- This plate rises through a drawer's open tray, lifts the pan with the microplate, and bears the sealing force: 300 N down, spread over its top.
- Datum: lift axis and top of the deck.
- Two 10 mm rods, threaded M4, end 1 mm above the deck, 28 mm each side of the axis.
- Screw heads on the deck, 5.7 across and 1.65 high: 28 mm to each side, 11.5 in front and behind. They must stay reachable from above.
- Tray: underside at 10 mm, window 92 wide x 72 deep.
- Pan: floor at 14 mm. Two 6 mm pins reach down to 9.5, at (-20, -24) and (20, 24), and must be centred by the table. They can arrive 0.8 mm off.
- At rest, drawer parts pass 42.1 mm to the left and 45 to the right; a sensor stands 35.8 in front, and a motor's screw head on the deck, its top at 2.15 mm, 33.1 in front.
- Wells get spilled over it.
- 1,500 a year.

At rest the table must lie below the pins, which pass over it with the drawer. With 7 mm of thickness its top is at 8 mm, 1.5 mm under the pins and 2 mm under the tray.

Strength would allow less. The rods stand on the middle line, so each half carries 150 N about 16 mm out: 2,400 / (62 x 7² / 6) = 4.7 MPa. The thickness goes to the pins, which enter 4.5 mm.

Their holes are 6.3 mm, with a 90° countersink 1.5 mm wide all round. It catches a pin 0.8 mm off and draws the pan to the middle.

The outline, 80 x 64 mm, leaves 6 mm at the sides of the window and 4 mm in front and behind, and clears the passing drawer parts by 2.1 mm and the motor's screw head in front by 1.1 mm. Countersunk screws into the rods keep the top flat for the pan. Four 8 mm holes clear the heads on the deck and let a key through.

It is milled from 6061 and anodised against spills.

The model, in OpenSCAD:

```openscad
// Table. The origin is on the lift axis, in the top face: 8 mm above the deck at rest. The front is at -y.

$fn = 96;

CLEARANCE = 4.5;  // M4
HEAD = 8.96;  // ISO10642, M4
ROD_X = 28;
BUSH_PCD = 23;
TABLE_W = 80;
TABLE_L = 64;
TABLE_T = 7;
TABLE_R = 6;
ACCESS_D = 8;
DOWELS = [[-20, -24], [20, 24]];
DOWEL_D = 6;
DOWEL_PLAY = 0.3;
DOWEL_LEAD = 1.5;
SIDES = [-1, 1];
eps = 0.01;

// A through hole with a 90 degree countersink at the top face
module countersunk_hole(r, sink_r) {
    rotate_extrude()
        polygon([
            [0, -TABLE_T - eps],
            [r, -TABLE_T - eps],
            [r, r - sink_r],
            [sink_r + eps, eps],
            [0, eps]
        ]);
}

difference() {
    translate([0, 0, -TABLE_T])
        linear_extrude(TABLE_T)
            offset(r = TABLE_R)
                square([TABLE_W - 2 * TABLE_R, TABLE_L - 2 * TABLE_R], center = true);

    for (s = SIDES)
        translate([s * ROD_X, 0, 0])
            countersunk_hole(CLEARANCE / 2, HEAD / 2);

    // room for the screw heads on the deck, and a way to them
    for (s = SIDES, t = SIDES)
        translate([s * ROD_X, t * BUSH_PCD / 2, -TABLE_T - eps])
            cylinder(d = ACCESS_D, h = TABLE_T + 2 * eps);

    // these take the pan's pins, and centre it
    for (p = DOWELS)
        translate(p)
            countersunk_hole((DOWEL_D + DOWEL_PLAY) / 2, (DOWEL_D + DOWEL_PLAY) / 2 + DOWEL_LEAD);
}
```
